If the steering controller of a tow tractor fails, something solid must stop the fork just beyond its working range of 55 degrees each way, and before 60. The fork turns under a flat steel deck. Its crown is a disc of 112 mm radius, 20 thick, whose top runs 5 below the deck; a tail 30 wide points straight aft and ends 132 from the steering axis. The stops sit on the deck's underside, centred 130 from the axis and 71 degrees to each side of the aft line. The steering drive can push with 450 N m. Road spray reaches the place. 200 a year are needed.

The simplest stop is a block welded under the deck, cut by laser from 20 mm S235 plate. Hanging 20 mm down, it overlaps the tail by 15 mm of its thickness.

I make it 24 mm square with 2 mm corners. Its inner face then lies 118 mm from the axis, 6 clear of the crown's disc. The tail's flank meets the inner corner when the fork has turned about 58 degrees, 3 past the working range.

There the lever is about 119 mm, so 450 N m pushes with 3.8 kN. Even if all of it acted at the block's lower edge, the root would see 76 N m, or 33 MPa. The blow of a motor at full speed comes on top and is to be tested. The block is symmetrical, so left and right are the same.

CAD program (CadQuery, mm):

```python
"""Steering stop.

The origin is the middle of the block's top face, which lies on the deck's underside. Z points up, and X straight away from the steering axis.
"""

import cadquery as cq

THICK_PLATE = 20

block = cq.Workplane("XY").rect(24, 24).extrude(-THICK_PLATE).edges("|Z").fillet(2)

result = block
```
